- Fix a pivot sleeve to the top of a pressed brass rim; there is one on each side of a butter dish.
- Datum: dish centre, on the rim's top face; x runs outward along the pivot axis.
- Sleeve: 6 mm diameter, axis at z = 4.5, from x = 54 to 66. It is set in line by a gauge before fixing.
- Rim: begins at x = 55. A rib 1.4 mm wide and 0.3 mm high crosses at x = 57.5, and the outer edge rounds off at R2.7 from x = 60.8 to 63.5. Decorative beads leave 13 mm free across the axis.
- Load: 13 N down on the sleeve's pin at x = 51.6, when the open lid is forced.
- Visible; silver look; polished by hand.
- 40,000 a year.

The sleeve floats 1.5 mm above a rim that is ribbed and rounded, so the seat has to match both. Die-cast zinc gives that shape without machining; a copper coat lets solder take.

The sole, 7.5 x 9.5 mm, follows the rib and the rounded edge with 0.05 mm for solder, so the seat finds its own place along the axis. Above it a cradle rises to 2.6 mm and wraps about 100 degrees of the sleeve, also with a 0.05 mm gap. The open top lets the sleeve drop in on its gauge. About 1.1 mm of metal is left between sleeve and rib.

The load overhangs the middle of the seat by 7 mm: 13 × 7.1 = 92 N·mm on a sole of 89 mm³ section modulus, about 1 MPa in the solder.

Sides slope 8 degrees for release from the die.

The part in OpenSCAD (millimetres):

```openscad
// Seat. The origin is the middle of the seat on the rim's top face, at x = 58.75 from the dish centre; x runs outward.

$fn = 96;

RIM_D = 127;
EDGE_R = 2.7;
EDGE_DEPTH = 8;
RIB_D = 115;
RIB_W = 1.4;
RIB_H = 0.3;
SLOT_OUT = 55;
AXIS_H = 4.5;
SOLDER = 0.05;  // gap in a soldered seam
SLEEVE_D = 6;
SLEEVE_L = 12;
SEAT_L = 7.5;
SEAT_W = 9.5;
SEAT_T = 1.2;
SEAT_CORNER = 0.8;
SEAT_DRAFT = 8;
CRADLE_L = 6.8;
CRADLE_W = 7.5;
CRADLE_H = 2.6;
SEAT_X = SLOT_OUT + SEAT_L / 2;
RIM_SECTOR = 12;  // degrees of the rim, a little wider than the seat
eps = 0.01;

// The solid below the rim's top face (under = 0) or a face parallel to it, with the rib but no beads.
// Only the sector around the x axis is built.
module plain_rim(under) {
    edge_r = EDGE_R - under;
    rim_r = RIM_D / 2 - under;
    bottom = -under - 3 * EDGE_DEPTH;
    rib_r = (pow(RIB_W / 2, 2) + pow(RIB_H, 2)) / (2 * RIB_H);
    rib_a = asin(RIB_W / 2 / rib_r);

    rotate([0, 0, -RIM_SECTOR / 2])
        rotate_extrude(angle = RIM_SECTOR, $fn = 720)
            polygon(concat(
                [[0, bottom], [0, -under]],
                [for (i = [-12:12]) let (a = rib_a * i / 12)
                    [RIB_D / 2 + rib_r * sin(a), RIB_H - under - rib_r * (1 - cos(a))]],
                [for (i = [0:24]) let (a = 90 * i / 24)
                    [rim_r - edge_r * (1 - sin(a)), -under - edge_r * (1 - cos(a))]],
                [[rim_r, bottom]]
            ));
}

module seat_bed() {
    // the seat's sole follows the rim's rib and rounded edge, which locate it
    translate([-SEAT_X, 0, 0])
        plain_rim(-SOLDER);
}

// Drafted block with rounded corners; length and width apply at z = 0, and the draft runs on down to z = -below.
module rounded_block(length, width, height, below = 0) {
    hull()
        for (x = [-1, 1], y = [-1, 1])
            translate([x * (length / 2 - SEAT_CORNER), y * (width / 2 - SEAT_CORNER), -below])
                cylinder(
                    h = height + below,
                    r1 = SEAT_CORNER + below * tan(SEAT_DRAFT),
                    r2 = SEAT_CORNER - height * tan(SEAT_DRAFT)
                );
}

module seat() {
    translate([0, 0, -SEAT_T / 2])
        rounded_block(SEAT_L, SEAT_W, 1.5 * SEAT_T);
}

module cradle() {
    translate([0, 0, SEAT_T])
        rounded_block(CRADLE_L, CRADLE_W, CRADLE_H - SEAT_T, below = eps);
}

module sleeve() {
    translate([0, 0, AXIS_H])
        rotate([0, 90, 0])
            cylinder(h = SLEEVE_L, r = SLEEVE_D / 2 + SOLDER, center = true);
}

difference() {
    union() {
        seat();
        cradle();
    }
    sleeve();
    seat_bed();
}
```
